Closes either end of a winch drum and carries it. Datum: the tube's end at z = 0, outward.

- Drum tube: 60 mm outside, 1.5 wall. One layer of 1.5 mm line must not run off it.
- Bearing 6802 (15 x 24 x 5) from z 14 to 19. Only its inner ring, 17.9 mm across, may be touched. It is pressed on first.
- A plastic gear, 6 mm wide, is then fitted from outside, against z = 3, with two M3 screws 40 mm apart. It only drives a line guide.
- Motor shaft: 10 mm, with a round-ended 3 mm key, 16 long, that stands 1.2 mm out. It reaches through one end only.
- Load: 210 N on the line; 6.5 N m to turn.
- Made 240 a year, both ends alike.

One turned piece in 7075 centres bearing, gear and shaft on one axis, and the tube to within its glue gap of 0.15 mm a side.

A spigot of 56.7 mm, 7 long, is bonded in the tube's 57 bore. The flange is 68 mm across, so it stands 2.5 mm above the single layer of line. It is 3 mm thick, and behind it the spigot is hollowed to a ring 2.2 thick, to save mass.

The order of fitting sets the hub. At 24 mm it is no smaller than the bearing, so the gear's bore passes over the ring and still centres on the hub. A step of 17.5 mm then touches the inner ring alone. The 15 mm journal is a light press fit.

The bore is made to 10 H7, 10.000 to 10.015, though drawn at 10.02, and has a broached keyway. The key takes 6.5 / 0.0056 = 1.2 kN, about 74 MPa on 1.2 x 13 mm, the straight length between its round ends. Over the keyway 1.1 mm of journal is left, and only 0.9 at the keyway's corners; that is the thinnest place, but for the lead-in at the journal's end, where it falls to 0.5.

CAD program (FreeCAD, mm):

```python
"""Drum end. From the tube's end at z = 0 outward."""

import FreeCAD as App
import Part
from FreeCAD import Vector

BEARINGS = {"6901": (12, 24, 6, 15.8), "6802": (15, 24, 5, 17.9), "625": (5, 16, 5, 8.5)}  # bore, outside, width, inner ring
TUBE_GAP = 0.3
LEAD_IN = 0.4
SIGNS = (1, -1)
UP = Vector(0, 0, 1)
DOWN = Vector(0, 0, -1)
DRUM_D = 60
DRUM_WALL = 1.5
DRUM_L = 176
DRUM_FLANGE = 68
DRUM_FLANGE_T = 3
DRUM_HUB = 24
DRUM_SPIGOT = 7
CHEEK_Y = 102
WINCH_SHAFT = 10
KEY_W, KEYWAY_TO = 3, 6.4  # DIN 6885, 3 x 3 x 16
GEAR_SCREWS = [(a * 20, 0) for a in SIGNS]


def pad(xs, ys, zs):
    """A block between two x, two y and two z."""
    return Part.makeBox(xs[1] - xs[0], ys[1] - ys[0], zs[1] - zs[0], Vector(xs[0], ys[0], zs[0]))


def drill(points, d, depth, way=DOWN):
    return [Part.makeCylinder(d / 2, depth, p, way) for p in points]


def spin(*section):
    """Revolves a half section of (radius, height) about the plane's upright axis."""
    points = [Vector(r, 0, z) for r, z in section]
    half = Part.Face(Part.makePolygon(points + points[:1]))
    return half.revolve(Vector(0, 0, 0), UP, 360)


def on(points, z):
    return [Vector(x, y, z) for x, y in points]


spigot, gap = DRUM_D / 2 - DRUM_WALL - TUBE_GAP / 2, CHEEK_Y - DRUM_L / 2
bore, _, width, shoulder = BEARINGS["6802"]
hole, journal = WINCH_SHAFT / 2 + 0.01, bore / 2 + 0.004  # the bore is made to H7, and drawn 0.005 over it; the journal is k5
end = spin((hole, -1), (spigot - 2.2, -1), (spigot - 2.2, -DRUM_SPIGOT), (spigot - LEAD_IN, -DRUM_SPIGOT), (spigot, LEAD_IN - DRUM_SPIGOT), (spigot, 0), (DRUM_FLANGE / 2, 0),
           (DRUM_FLANGE / 2, DRUM_FLANGE_T), (DRUM_HUB / 2, DRUM_FLANGE_T), (DRUM_HUB / 2, gap - 1), (shoulder / 2 - 0.2, gap - 1), (shoulder / 2 - 0.2, gap), (journal, gap),
           (journal, gap + width - LEAD_IN), (journal - LEAD_IN, gap + width), (hole, gap + width))
end = end.cut(drill(on(GEAR_SCREWS, DRUM_FLANGE_T), 3, DRUM_FLANGE_T + 1))
end = end.cut(pad((0, KEYWAY_TO), (-KEY_W / 2, KEY_W / 2), (-1, gap + width)))

result = end.removeSplitter()
Part.show(result)
```
